A robot vacuum's left drive wheel swings on an arm in a well of the chassis. This part covers the well from above. Coordinates in mm from the floor under the body's centre: x left, y aft, z up.
- Well: walls 2 thick, top z 37, outer corners (100, −29), (135.5, −29), (143, −12), (143, 70.5), (139.5, 77), (100, 77).
- Fixing bosses at z 37: (112, −34), (112, 82), (147.5, 43), each with a spigot 4.7 across, 1 high, for 2.9 screws.
- Arm pivot: y 60, z 37; journals 27.5 at x 101, 6 at x 142. The chassis holds their lower halves.
- Tyre: top z 70 when driving. The arm must stop there; its back then has a radius of 15.2 about y 19.6, z 48.8. Up to 17 N at the tyre, 50 from the pivot.
- Spring: 7 across, x 132.6, hooked at y −10, z 71, pulls 16.5 N aft.
- Microswitch with 2 mm holes at (114.5, 32.2) and (121, 32.2), underside z 65.7.
- Deck: underside z 75.
- 100,000 yearly.

I mould a box in ABS with 2 mm walls that continue those of the well. Its roof starts at z 71.5, 1.5 mm above the tyre. Half-round cuts in the side walls close the two pivot bearings, so the arm drops in from above and needs no separate caps.

Three feet, 3 mm thick, fit over the spigots, and each stands between two gussets that tie it to the wall.

Three ribs shaped to the arm's back end its upward travel. They bear about 40 mm from the pivot, so with the spring slack they would carry 17 × 50 / 40 = 21 N.

The spring lies in a channel in the roof that the deck closes. Its hook goes round a bar 3.6 mm wide and 3 mm high over a 12 mm span. The pull bends it with 16.5 × 12 / 4 = 50 N mm, or about 8 MPa. Two pegs locate the microswitch, and a notch lets its lead out.

The part in build123d (millimetres):

```python
"""Wheel housing left."""

import functools
from math import acos, atan2, cos, degrees, dist, hypot, radians, sin, sqrt
from build123d import *

WALL = 2
DRAFT = 0.6
CEILING = 75
CLEAR = 3.3
ARM_X, PIVOT_Y, PIVOT_Z, ARM = 127, 60, 37, 50
TYRE_R = 35
RIDE = degrees(atan2(PIVOT_Z - TYRE_R, sqrt(ARM**2 - (PIVOT_Z - TYRE_R) ** 2)))
WELL_WALL = [(100, -29), (135.5, -29), (143, -12), (143, 70.5), (139.5, 77), (100, 77)]
HOUSING_FEET, FOOT_WAYS, FOOT_T, SPIGOT, HOUSING_TOP = [(112, -34), (112, 82), (147.5, 43)], (90, -90, 180), 3, (4.7, 1), 73.5  # a spigot locates each foot
PINION, THIRD_PINION, WHEEL = 14, 16, 42  # teeth of the first three stages
LAST_PINION, LAST_WHEEL, MODULES = 12, 30, (0.5, 0.5, 0.6, 0.8)
SPRING_BAR = (-10, 71)
MOTOR_HOLE_ANGLE = 55
WHEEL_MOTOR = (24.4, 30.8, 17, 3, 6.4, 1.6)
DROP_SWITCH, LEAD_NOTCH = (117.8, 34, 65.7), (98, 106, 24.8, 30.2)


def polar(r, angle, centre=(0, 0)):
    return centre[0] + r * cos(radians(angle)), centre[1] + r * sin(radians(angle))


def bearing(a, b):
    return degrees(atan2(b[1] - a[1], b[0] - a[0]))


def meet(a, ra, b, rb, side):
    """The point ra from a and rb from b, left (1) or right (-1) of the line from a to b."""
    d = dist(a, b)
    return polar(ra, bearing(a, b) + side * degrees(acos((ra * ra + d * d - rb * rb) / (2 * ra * d))), a)


def rect(x0, x1, y0, y1, r=0, grow=0):
    with BuildSketch() as s:
        with Locations(((x0 + x1) / 2, (y0 + y1) / 2)):
            size = (x1 - x0 + 2 * grow, y1 - y0 + 2 * grow)
            RectangleRounded(*size, r + grow) if r else Rectangle(*size)
    return s.sketch


def discs(d, *centres):
    with BuildSketch() as s:
        with Locations(*(centres or [(0, 0)])):
            Circle(d / 2)
    return s.sketch


def outline(*corners):
    """A polygon; a third number rounds that corner."""
    if sum(a[0] * b[1] - a[1] * b[0] for a, b in zip(corners, corners[1:] + corners[:1])) < 0:
        corners = corners[::-1]
    with BuildSketch() as s:
        Polygon(*[c[:2] for c in corners], align=None)
        for x, y, r in (c for c in corners if len(c) == 3):
            fillet(s.vertices().sort_by_distance((x, y, 0))[0], r)
    return s.sketch


def belt(*circles, grow=0):
    """Circles (centre, radius), each joined to the next by its tangents."""
    with BuildSketch() as s:
        for centre, r in circles:
            add(discs(2 * (r + grow), centre))
        for (a, ra), (b, rb) in zip(circles, circles[1:]):
            left, right = (bearing(a, b) + k * degrees(acos((ra - rb) / dist(a, b))) for k in (1, -1))
            add(outline(polar(ra + grow, left, a), polar(ra + grow, right, a), polar(rb + grow, right, b), polar(rb + grow, left, b)))
    return s.sketch


def inset(sketch, by):
    with BuildSketch() as s:
        add(sketch)
        offset(amount=-by, kind=Kind.INTERSECTION)
    return s.sketch


def drafted(sketch, z0, z1, draft=DRAFT, on=Plane.XY):
    """The sketch, or each of a list, drawn from z0 to z1 and narrowing by the draft as it goes."""
    solids = []
    for face in (f for s in (sketch if isinstance(sketch, list) else [sketch]) for f in s.faces()):
        solid = Solid.extrude(face.moved(Location((0, 0, z0))), (0, 0, z1 - z0))
        if draft:
            sides = [f for f in solid.faces() if abs(f.normal_at().Z) < 0.5]
            solid = solid.draft(sides, Plane(origin=(0, 0, z0), z_dir=(0, 0, z1 - z0)), draft)
        solids.append(solid.moved(on.location))
    return solids


def pad(*how, **more):
    add(drafted(*how, **more))


def pocket(*how, **more):
    add(drafted(*how, **more), mode=Mode.SUBTRACT)


ALONG_X, ALONG_Y = Plane.YZ, Plane.XZ  # sketches on them are (y, z) and (x, z); ALONG_Y's depth runs toward the front
SPANS = [m * (count + WHEEL) / 2 for m, count in zip(MODULES, (PINION, PINION, THIRD_PINION))] + [MODULES[3] * (LAST_PINION + LAST_WHEEL) / 2]
HUB = (-ARM, 0)
FIRST = polar(SPANS[0], 130)
SECOND = polar(SPANS[1], 165, FIRST)
THIRD = meet(SECOND, SPANS[2], HUB, SPANS[3], -1)
MOTOR_HOLES = [polar(WHEEL_MOTOR[2] / 2, MOTOR_HOLE_ANGLE + k) for k in (0, 180)]
UP_STOP_Y, UP_STOP_Z = polar(hypot(*THIRD), bearing((0, 0), THIRD) + RIDE, (PIVOT_Y, PIVOT_Z + 15.2))


def arm_outline(grow=0):
    body = belt((FIRST, 13), (SECOND, 13), (THIRD, 15.2), (HUB, 14.6), grow=grow)
    return body + belt((MOTOR_HOLES[0], 6), (FIRST, 13), (MOTOR_HOLES[1], 6), (MOTOR_HOLES[0], 6), grow=grow)


@functools.cache
def make_wheel_housing():
    """Left: roofs the wheel, closes the pivot bearings and anchors the spring.."""
    well, roof = outline(*WELL_WALL), HOUSING_TOP - WALL
    bar_y, bar_z = SPRING_BAR
    x, y, z = DROP_SWITCH
    with BuildPart() as p:
        pad(well, PIVOT_Z, HOUSING_TOP)
        # Three feet, each between two gussets
        top = PIVOT_Z + FOOT_T
        slope = drafted(outline((-2, top), (5.6, top), (5.6, top + 12), (4, top + 12), (-2, top + 0.6)), -6, 6, 0, ALONG_Y)[0]
        gussets = [rib & slope for rib in drafted([rect(-3, 6, w, w + 1.4) for w in (-4.7, 3.3)], top, top + 13)]
        for foot, a in zip(HOUSING_FEET, FOOT_WAYS):
            place = Pos(*foot) * Rot(0, 0, a)
            pad(place * rect(-4, 6, -4.9, 4.9, 1.5), PIVOT_Z, top, 0)
            add([place * rib for rib in gussets])
        pocket(inset(well, WALL), PIVOT_Z, roof)
        pocket(discs(CLEAR, *HOUSING_FEET), PIVOT_Z, top, 0)
        pocket(discs(SPIGOT[0] + 0.1, *HOUSING_FEET), PIVOT_Z, PIVOT_Z + SPIGOT[1] + 0.1, 15)
        pocket(discs(27.7, (PIVOT_Y, PIVOT_Z)), 99, 103, 0, ALONG_X)
        pocket(discs(6.3, (PIVOT_Y, PIVOT_Z)), 140, 144, 0, ALONG_X)
        # Channel of the spring, with the bar that its hook goes round; the deck closes it on its rim
        channel = (ARM_X - 0.5, 138.4, bar_y - 7, 65, 1.5)
        pad(rect(*channel, grow=1.2), HOUSING_TOP, CEILING - 0.1, 0)
        pocket(rect(*channel), CEILING, roof, 0)
        pad(rect(ARM_X - 1.5, 139.4, bar_y - 1.8, bar_y + 1.8), bar_z + 1.5, bar_z - 1.5, 0)
        # Three ribs that fit the arm's back bear the robot's weight
        arm = drafted(Pos(PIVOT_Y, PIVOT_Z) * Rot(0, 0, RIDE) * arm_outline(-0.03), 130, 145, 0, ALONG_X)[0]
        add([rib - arm for rib in drafted([rect(137.6, 141.4, UP_STOP_Y + k - 0.9, UP_STOP_Y + k + 0.9) for k in (-4, 0, 4)], roof + 0.5, UP_STOP_Z - 2)])
        pad(discs(1.92, (x - 3.25, y - 1.75), (x + 3.25, y - 1.75)), roof, z + 0.8, 0)  # pegs of the drop switch
        pocket(rect(*LEAD_NOTCH), HOUSING_TOP, z, 1)  # way out for the switch's lead
    return p.part


result = make_wheel_housing()
```
